- Covers the opening in a robot's upper arm through which fitters reach the shoulder's screws.
- Seat: a flat recess 205 across and 2 deep, round an opening of about 169.
- Fixing: four M4 threads, 9 deep, on a 191 circle at 45° to the arm's length; countersunk screws, 12 long.
- It swings with the arm at 180 °/s and carries no joint load, only knocks and its own weight.
- Dust and splash outside; the space behind holds leads, but no loose grease.
- It comes off for repairs. One per robot, 400 robots a year.

The cap needs a flat rim, a clean fit in its recess and enough thickness for countersunk heads. It also has a raised centre, 75 across and 26 high, so I cast it in A356 instead of cutting it from plate. Underside and rim are turned, and the holes are drilled in a jig.

The disc is 204 across, which leaves 0.5 mm all round in the recess for paint. It rests on a land 17.5 mm wide outside the opening. The thickness is 4.76 mm: a countersink 9.2 across goes 2.35 mm deep and leaves as much metal below it. In the 2 mm recess the rim stands 2.8 mm proud.

Metal on metal, with the screws 135 mm apart, lets splash creep under the rim to the leads. So the cap goes on with a 2 mm bead of liquid sealant, a neutral-curing silicone that doesn't attack the bare land. The bead runs right round inside the screws, where nearly 9 mm of land lies between the opening and their holes. The screws press it to a film, so the cap's sizes stay as they are. After a repair the fitter scrapes off the old sealant and lays a new bead.

The raised centre is hollow from behind, so its crown is no thicker than the rim. That keeps the casting even in section and light.

The model, in CadQuery:

```python
"""Shoulder cap."""

import cadquery as cq

CLEARANCE = {3: 3.4, 4: 4.5, 5: 5.5, 6: 6.6, 8: 9, 10: 11, 12: 13.5}
SHOULDER_HUB_CAP = 204  # the diameter of this disc
CAP_T = 4.76
CAP_SCREWS = 4
CAP_BOSS = 75
CAP_BOSS_H = 26

# The rim's underside, z = 0, is sealed to the arm by a bead of liquid sealant inside the screws
CAP_HOLLOW = [(0, CAP_BOSS_H), (CAP_BOSS / 2 - CAP_T - 1.5, CAP_BOSS_H), (CAP_BOSS / 2 - CAP_T, 0)]
CAP_CROWN = [(CAP_BOSS / 2, CAP_T), (CAP_BOSS / 2 - 1.5, CAP_T + CAP_BOSS_H), (0, CAP_T + CAP_BOSS_H)]
SHOULDER_CAP = [*CAP_HOLLOW, (SHOULDER_HUB_CAP / 2, 0), (SHOULDER_HUB_CAP / 2, CAP_T), *CAP_CROWN]

cap = cq.Workplane("XZ").polyline(SHOULDER_CAP).close().revolve(360, (0, 0, 0), (0, 1, 0))

# The hollow's top edge and the foot of the boss, then the crown
cap = cap.edges(cq.selectors.RadiusNthSelector(0) + cq.selectors.RadiusNthSelector(3)).fillet(3)
cap = cap.edges(">Z").fillet(5)

# Screw holes
result = (
    cap.copyWorkplane(cq.Workplane("XY", origin=(0, 0, CAP_T)))
    .polarArray((SHOULDER_HUB_CAP - 13) / 2, 45, 360, CAP_SCREWS)
    .cskHole(CLEARANCE[4], 9.2, 90)
)
```
